A robot's drive motor has a 14-tooth pinion of module 1, 20 degrees, shifted by +0.3 and 12 mm wide. The gear to be designed slows it 7:1 onto a second shaft 56 mm away. That shaft offers a 14.03 mm seat, 13 mm long, which ends at a shoulder, and a 5 × 5 × 12 mm key. The pinion's face begins 1 mm beyond the shoulder. On the seat's side the gearbox lid is 14 mm from the shoulder, and the chamber's radius is 52 mm. Beyond the shoulder's plane another wheel turns only 2 mm away, so nothing may project there. The motor's brake can put 14 N m on this gear, which runs at 557 rpm in grease. Build quantity: 40 a year.

Axial room settles most of this gear. The toothed face is 10 mm wide and lies flush with the shoulder, clear of the neighbouring wheel. The hub projects only toward the lid, by 3 mm, which makes 13 mm in all and leaves 1 mm to the lid. The pinion's 12 mm face overlaps the teeth by 1 mm at each end.

For 7:1 it has 98 teeth. A shift of −0.3 balances the pinion's and keeps the shafts at 56 mm. The tip diameter is 99.4 mm, so it clears the chamber by 2.3 mm.

At 14 N m the tooth force is 14 / 0.049 = 286 N. The steel is 16MnCr5, hobbed and case-hardened for life at 557 rpm, with the bore ground after hardening. A broached keyway takes the key, and the 30 mm hub leaves about 5.7 mm of metal above it.

The part in CadQuery (millimetres):

```python
"""Input gear. Its shaft is the z axis; the shoulder's plane is z = -28, and the lid lies toward -z, at z = -42."""

import math
import cadquery as cq

SHIFT = 0.3
BACKLASH = 0.08
INPUT_MODULE = 1
INPUT_TEETH = 98
INPUT_GEAR_Z = (-38, -28)
INPUT_GEAR_HUB = -41
LAY_KEY = (5, 12, -34.5)
KEYWAYS = {5: (3, 2.3), 6: (3.5, 2.8)}  # DIN 6885: depth in the shaft and in the hub


def polar(r, angle):
    return r * math.cos(math.radians(angle)), r * math.sin(math.radians(angle))


def tan(angle):
    return math.tan(math.radians(angle))


def cos(angle):
    return math.cos(math.radians(angle))


def teeth(module, count, shift, span):
    """An involute gear of 20 degrees between two heights, with a tooth on +x."""
    pitch = module * count / 2
    base, tip, root = pitch * cos(20), pitch + module * (1 + shift), pitch - module * (1.25 - shift)
    involute = lambda r: math.degrees(math.sqrt(max(r / base, 1) ** 2 - 1) - math.acos(min(base / r, 1)))
    half = lambda r: math.degrees((module * (math.pi / 2 + 2 * shift * tan(20)) - BACKLASH) / 2 / pitch) + involute(pitch) - involute(r)
    foot = max(base, root + 0.3 * module)
    middle = (foot + tip) / 2
    heel = half(foot) + math.degrees(0.2 * module / root)
    outline = cq.Workplane("XY", origin=(0, 0, span[0])).moveTo(*polar(root, -heel))
    for k in range(count):
        turn = 360 * k / count
        if k > 0:
            outline = outline.lineTo(*polar(root, turn - heel))
        outline = (
            outline.lineTo(*polar(foot, turn - half(foot)))
            .threePointArc(polar(middle, turn - half(middle)), polar(tip, turn - half(tip)))
            .lineTo(*polar(tip, turn + half(tip)))
            .threePointArc(polar(middle, turn + half(middle)), polar(foot, turn + half(foot)))
            .lineTo(*polar(root, turn + heel))
        )
    return outline.close().extrude(span[1] - span[0])


def keyway(width, bore):
    """The room of a keyway through a hub, on the side of +x."""
    return cq.Workplane("XY").box(bore / 2 + KEYWAYS[width][1], width, 200, centered=(False, True, True))


LAY_BORE = 14

hub = (
    cq.Workplane("XY", origin=(0, 0, INPUT_GEAR_HUB))
    .circle(LAY_BORE / 2 + 8)
    .extrude(INPUT_GEAR_Z[0] - INPUT_GEAR_HUB)
)
bore = (
    cq.Workplane("XY", origin=(0, 0, INPUT_GEAR_HUB))
    .circle(LAY_BORE / 2)
    .extrude(INPUT_GEAR_Z[1] - INPUT_GEAR_HUB)
)

gear = teeth(INPUT_MODULE, INPUT_TEETH, -SHIFT, INPUT_GEAR_Z).union(hub).cut(bore)
gear = gear.faces("<Z").edges().chamfer(0.5)
gear = gear.edges(cq.selectors.NearestToPointSelector((0, 0, INPUT_GEAR_Z[1]))).chamfer(0.6)

result = gear.cut(keyway(LAY_KEY[0], LAY_BORE))
```
